Four uprights, two on each side wall of an incubator chamber, carry the guides of four shelves. Design one upright for all four places. It must come out without tools for the autoclave.

Heights are from the chamber floor, depths from the side wall.

- Headed posts stand at 46 and 538 mm. Their necks are 5 mm in diameter and run from 24.4 to 26.2 mm; the heads are 9 mm. At the rear, an M4 thumb screw with an 8 mm nose replaces the lower post, in a bush 24.5 mm long.
- Guides hook in by plates 1.2 mm thick and 16.6 mm high, which reach 9 mm behind the upright's face. Shelf height changes in steps of about 25 mm, from 82 to 488 mm.
- A gas tube crosses above the rear uprights, its underside at 567 mm.

A loaded shelf weighs 13.4 kg, 2.1 kg of it the shelf itself, so each upright takes 33 N from it, or 66 N at the front when it is half drawn; past that, the hand carries its front. With three more shelves that makes 165 N. We need 3,200 a year.

Hanging the upright on its posts makes it removable by hand. It is a channel 26 mm wide and 14 mm deep, laser cut from 1.5 mm 304, folded and polished for wiping and autoclaving.

- **Keyholes:** the 9.5 mm entry lies 8 mm below the seat of a 5.4 mm slot. Lift the upright 8 mm and it comes off, at the rear once its thumb screw is out. One post alone would press on the sheet with 165/(5 x 1.5) = 22 MPa. The thumb screw uses the same slot, so one part fits all four places.
- **Height:** 530 mm puts the top at 557 mm. Lifted off, it reaches 565 mm and clears the gas tube by 2 mm.
- **Guide slots:** 17 slots at 25.4 mm pitch, each 3.2 x 17 mm. A 16.6 mm hook plate passes with 0.4 mm to spare, and 8.4 mm of metal stays between slots.
- **Side flanges:** the posts are 492 mm apart, and a flat strip would bow when guides lean on it. The flanges make it roughly 200 times stiffer.

The model, in build123d:

```python
"""Wall bracket: one upright.

Its face is z = 0, with the side wall toward +z; y runs up from its middle, 292 mm above the chamber floor.
MID, SLOT_Z and BRACKET_Z are heights from a level 210 mm below that floor.
"""

from itertools import pairwise
from build123d import *

MID = 515
T = 1.5
THIN = 1.2
SEAM = 0.3
SLOT_PITCH = 25.4
SLOT_Z = 292
SLOTS = 17
BRACKET_H = 530
POST_Z = 246
BRACKET_Z = MID - 13
Z = Vector(0, 0, 1)
CUT = Mode.SUBTRACT


def block(xs, ys, zs, mode=Mode.ADD):
    with Locations(tuple(sum(span) / 2 for span in (xs, ys, zs))):
        Box(*(abs(b - a) for a, b in (xs, ys, zs)), mode=mode)


def rod(d, z0, z1, spots=((0, 0),), plane=Plane.XY, mode=Mode.ADD):
    with Locations(*[plane.offset((z0 + z1) / 2).location * Pos(*spot) for spot in spots]):
        Cylinder(d / 2, abs(z1 - z0), mode=mode)


def holes(d, spots, plane=Plane.XY, depth=6):
    rod(d, -depth, depth, spots, plane, CUT)


def slots(size, spots, plane, angle=0):
    with BuildSketch(plane) as outline, Locations(*spots):
        SlotOverall(*size, rotation=angle)
    extrude(outline.sketch, 4, both=True, mode=CUT)


def fold(plane, line, t, span, r=None):
    """Sheet bent square along a line, with its thickness to the left, over a span of the plane's normal."""
    r, points = r or t, [Vector(point) for point in line]
    left = [Z.cross(b - a).normalized() for a, b in pairwise(points)]
    other = [point + t * way for point, way in zip(points, [left[0], *(a + b for a, b in pairwise(left)), left[-1]])]
    with BuildSketch(plane.offset(span[0])) as section:
        Polygon(*points, *other[::-1], align=None)
        for (a, b), *corners in zip(pairwise(left), points[1:], other[1:]):
            for corner, radius in zip(corners, (r + t, r) if a.cross(b).Z > 0 else (r, r + t)):
                fillet(section.vertices().sort_by_distance(corner)[0], radius)
    extrude(section.sketch, span[1] - span[0], dir=plane.z_dir)


def tray(place, size, t, walls, lips=(0, 0, 0, 0), closed=True):
    """A folded tray by its outside sizes. Walls and their lips stand at -x, +x, -y, +y; a negative lip turns outward."""
    def side(x, wall, lip):
        top = wall - t * (lip < 0)
        return [(x, 0), (x, top), (x - lip * x / abs(x), top)][:1 + bool(wall) + bool(lip)]

    a, b = size[0] / 2, size[1] / 2
    inset = [2 * t * bool(wall) for wall in walls]
    tops = [wall - 2 * t * bool(lip) for wall, lip in zip(walls, lips)]
    with BuildPart() as p:
        fold(Plane.XZ, side(-a, walls[0], lips[0])[::-1] + side(a, walls[1], lips[1]), t, (inset[3] - b, b - inset[2]))
        fold(Plane.YZ, side(-b, walls[2], lips[2])[::-1] + side(b, walls[3], lips[3]), t, (inset[0] - a, a - inset[1]))
        for i, j, sx, sy in ((0, 2, -1, -1), (1, 2, 1, -1), (0, 3, -1, 1), (1, 3, 1, 1)):
            if closed and walls[i] and walls[j]:
                block((sx * (a - t), sx * a), (sy * (b - 2 * t), sy * b), (2 * t, tops[i]))
                block((sx * (a - 2 * t), sx * (a - t - SEAM)), (sy * (b - t), sy * b), (2 * t, tops[j]))
    add(p.part.moved(place))


with BuildPart() as p:
    tray(Pos(), (26, BRACKET_H), T, (14, 14, 0, 0))
    with Locations(*[(0, SLOT_Z + THIN + k * SLOT_PITCH - BRACKET_Z) for k in range(SLOTS)]):
        Box(3.2, 17, 6, align=(Align.CENTER, Align.MIN, Align.CENTER), mode=CUT)
    slots((13.4, 5.4), [(0, z - 4.2) for z in (-POST_Z, POST_Z)], Plane.XY, 90)
    holes(9.5, [(0, z - 8) for z in (-POST_Z, POST_Z)])

result = p.part
```
